When a lift comes down, two pins under its floating table slide through sheet funnels and centre the table. This piece joins funnel to bracket and holds the pin's final position.

Datum: the bracket's top face is z = 0, on the pin's axis.

- Bracket: 12 mm steel with a 60 mm hole.
- Funnel: 3 mm steel cone, opening upward at 40° to the axis. Its outer surface, extended, meets the axis at z = -6.8 mm. It ends in a throat of 60 mm.
- Pin: 50 mm diameter, with a 40° cone down to a 24 mm tip. At rest the tip is at z = -7 mm.
- The pin must end within 0.5 mm of centre, without jamming.
- Side force: up to 1 kN.
- Funnel and bracket are both permanently joined to it.
- 48 a year.

At rest the pin's full diameter begins at z = -7 + 13 / tan 40° = 8.5 mm, so the guiding bore must reach well above that. A 51 mm bore, running up to z = 23.6 mm, surrounds 15 mm of the pin with 0.5 mm of play each side. The pin hangs free in it.

Above the bore, the socket opens in a cone at the funnel's own 40°. The funnel lies in this seat and is welded all round, so it needs no fixture to stand true to the bore. A flat lip 2 mm wide finishes the cone at z = 44.4 mm.

The outside is 90 mm, which leaves a ring 15 mm wide standing on the bracket round its 60 mm hole.

S355 bar welds readily to both neighbours. Bore and cone are turned in one chucking, which keeps them on one axis.

The part in build123d (millimetres):

```python
"""Funnel socket. The funnel lies in its cone and is welded to it all round."""

import math
from build123d import *

CENTRING_D = 50
FUNNEL_T = 3
FUNNEL_MOUTH_R = 152
FUNNEL_H = 179
FUNNEL_ANGLE = 40
SOCKET_D, SOCKET_BORE = 90, CENTRING_D + 1


def half_section(points):
    """The section of a turned piece, from (radius, z) points."""
    with BuildSketch(Plane.XZ) as section:
        Polygon(*points, align=None)
    return section.sketch


FUNNEL_SLOPE = math.tan(math.radians(FUNNEL_ANGLE))


def on_funnel(r, out=0):
    """The point at radius r of a funnel's inner cone, or of one that lies further out; z = 0 is the top of its bracket."""
    return (r, FUNNEL_H - (FUNNEL_MOUTH_R + out / math.cos(math.radians(FUNNEL_ANGLE)) - r) / FUNNEL_SLOPE)


SOCKET_LIP = on_funnel(SOCKET_D / 2 - 2, FUNNEL_T)
FUNNEL_SOCKET = [(SOCKET_BORE / 2, 0), (SOCKET_D / 2, 0), (SOCKET_D / 2, SOCKET_LIP[1]), SOCKET_LIP, on_funnel(SOCKET_BORE / 2, FUNNEL_T)]

with BuildPart() as socket:
    revolve(half_section(FUNNEL_SOCKET), Axis.Z)

result = socket.part
```
